We need the closure that screws into the filling neck of a soap-holding handle and carries the cap's shell behind it.

Depths run from the neck's end face, an oval of 32 × 27.6 mm. The bore tapers from 24.4 to 23.2 mm at 1.2 deep, stays 23.2 to 5.4, then steps to 21.4. In it stands one right-hand thread ridge of just under a turn, pitch 3, from 7.7 to 10.5 deep at its middle, starting 14° past the underside; it is 1 mm high, 1.9 wide at the root and 0.8 at the crest. The seal is a bought O-ring, 20 × 2.

Behind sits a copolyester shell whose end is an oval ring, 29 × 24.6 mm outside and 25.4 × 21 inside, with 1° of draft.

It holds 20 kPa, a push of 8.5 N, and opens by hand within three turns. It mustn't add air space to the handle. Soap, 70 °C; 500,000 a year.

The shell is copolyester, so the plug is too, and the two can be welded. Its front is closed by a 2 mm wall and it is hollow from the rear: even walls, and no air added to the handle.

The O-ring's groove is 20 mm across at its floor and 2.6 mm wide. In the 23.2 mm bore this squeezes the 2 mm cord to 1.6 mm. Lands of 22.8 mm beside it run with 0.2 mm of play a side. The thread is 21 × 3 mm with two turns, 0.2 mm clear of the neck at root and crest.

A cone centres the rim, and a flat ring on it stops against the neck's end. Behind, a 5 mm oval spigot locates the shell, and a 0.35 mm ridge round it melts into the weld. Two mould halves form thread and groove, so the parting line crosses the groove and must be free of flash.

CAD program (FreeCAD, mm):

```python
"""Cap plug: x runs along its axis toward the shell, from 0 at the neck's end face, so depths in the neck are negative; the underside is at -z."""

import FreeCAD as App
import Part
from FreeCAD import Vector
from math import radians, tan

PLAY = 0.2
DRAFT = 1
RIDGE_H, RIDGE_TIP, PILOT = 0.35, 0.2, 0.1  # ultrasonic welds: the ridge that melts, and the play of what locates the halves
TAIL_W, TAIL_H = 16, 13.8
RIM_T = 1.2
SKIN_T = 1.5
CORE_T = 1.8
RING_D = 20
RING_X = -2.8
GROOVE_W = 2.6
SEAT_R = 11.6
PLUG_R, PLUG_BORE_R, PLUG_L, PLUG_SPIGOT_L = 9.5, 7.6, 16.5, 5
PITCH, THREAD_H, THREAD_ROOT, THREAD_CREST, TURNS = 3, 1, 2.2, 0.8, 2  # thread 21 x 3
THREAD_X, THREAD_LAG = -7.6, 1.25  # where the neck's thread would cross the underside, and how far beyond it the plug's starts
WALL = 2


def thread(root, way, start, turns, x):
    """A right-hand ridge on the radius root, outward (way 1) or inward (-1); start is in turns from the underside."""
    sunk, crest = root - way * 0.3, root + way * THREAD_H
    profile = Part.makePolygon([
        Vector(sunk, 0, -THREAD_ROOT / 2),
        Vector(crest, 0, -THREAD_CREST / 2),
        Vector(crest, 0, THREAD_CREST / 2),
        Vector(sunk, 0, THREAD_ROOT / 2),
        Vector(sunk, 0, -THREAD_ROOT / 2),
    ])
    helix = Part.makeHelix(PITCH, PITCH * turns, root)
    ridge = Part.Wire(helix.Edges).makePipeShell([profile], True, True)
    place = App.Rotation(Vector(1, 0, -1), 180)  # z to -x, x to -z
    turn = App.Rotation(Vector(0, 0, 1), 360 * start)
    ridge.Placement = App.Placement(Vector(x - start * PITCH, 0, 0), place * turn)
    return ridge


def ellipse(x, half_w, half_h):
    curve = Part.Ellipse(Vector(x, half_w, 0), Vector(x, 0, half_h), Vector(x, 0, 0))
    return Part.Wire([curve.toShape()])


def weld_ridge(x, half_axes):
    """An oval energy director, drawn as moulded: the horn melts it flat, and the seam closes on its stop"""
    outer, inner = (
        Part.makeLoft([
            ellipse(x, *(h + side * (RIDGE_TIP / 2 + RIDGE_H) for h in half_axes)),
            ellipse(x + RIDGE_H, *(h + side * RIDGE_TIP / 2 for h in half_axes)),
        ], True)
        for side in (1, -1)
    )
    return outer.cut(inner)


def cap_oval(inset, front, back, draft=0):
    """A length of the cap's oval; it narrows toward the tail by the draft."""
    narrowing = (back - front) * tan(radians(draft))
    return Part.makeLoft([
        ellipse(front, TAIL_W - inset, TAIL_H - inset),
        ellipse(back, TAIL_W - inset - narrowing, TAIL_H - inset - narrowing),
    ], True)


def plug_form():
    land, front, back = SEAT_R - PLAY, RING_X - GROOVE_W / 2, RING_X + GROOVE_W / 2
    # closed toward the soap, with the O-ring's groove
    rim = [(RIM_T, 0), (RIM_T, TAIL_W), (0.2, TAIL_W), (0, TAIL_H - 0.5), (0, SEAT_R + 0.5), (-0.9, land)]  # a cone centres it, and a flat ring stops it
    outline = [*rim, (back + 0.1, land), (back, RING_D / 2), (front, RING_D / 2), (front - 0.1, land), (front - 0.9, land),
               (front - 2.5, PLUG_R), (0.5 - PLUG_L, PLUG_R), (0.2 - PLUG_L, PLUG_R - 0.5), (-PLUG_L, 0), rim[0]]
    profile = Part.Face(Part.makePolygon([Vector(x, 0, r) for x, r in outline]))
    form = profile.revolve(Vector(0, 0, 0), Vector(1, 0, 0), 360)
    form = form.common(cap_oval(0.3, -PLUG_L, RIM_T))
    for half_turn in range(2 * TURNS):
        form = form.fuse(thread(PLUG_R, 1, half_turn / 2, 0.5, THREAD_X - THREAD_LAG))
    form = form.fuse(cap_oval(SKIN_T + CORE_T + PILOT, RIM_T, RIM_T + PLUG_SPIGOT_L, DRAFT))  # spigot for the shell
    return form.fuse(weld_ridge(RIM_T, [h - SKIN_T - CORE_T / 2 for h in (TAIL_W, TAIL_H)]))


def plug_room():
    """Hollow from the rear, so that it adds no air to the handle."""
    bore = Part.makeCone(PLUG_BORE_R, PLUG_BORE_R + 0.5, PLUG_L + RIM_T - WALL,
                         Vector(WALL - PLUG_L, 0, 0), Vector(1, 0, 0))
    return bore.fuse(cap_oval(SKIN_T + 2 * CORE_T, RIM_T, RIM_T + PLUG_SPIGOT_L, -DRAFT))


result = plug_form().cut(plug_room())
Part.show(result)
```
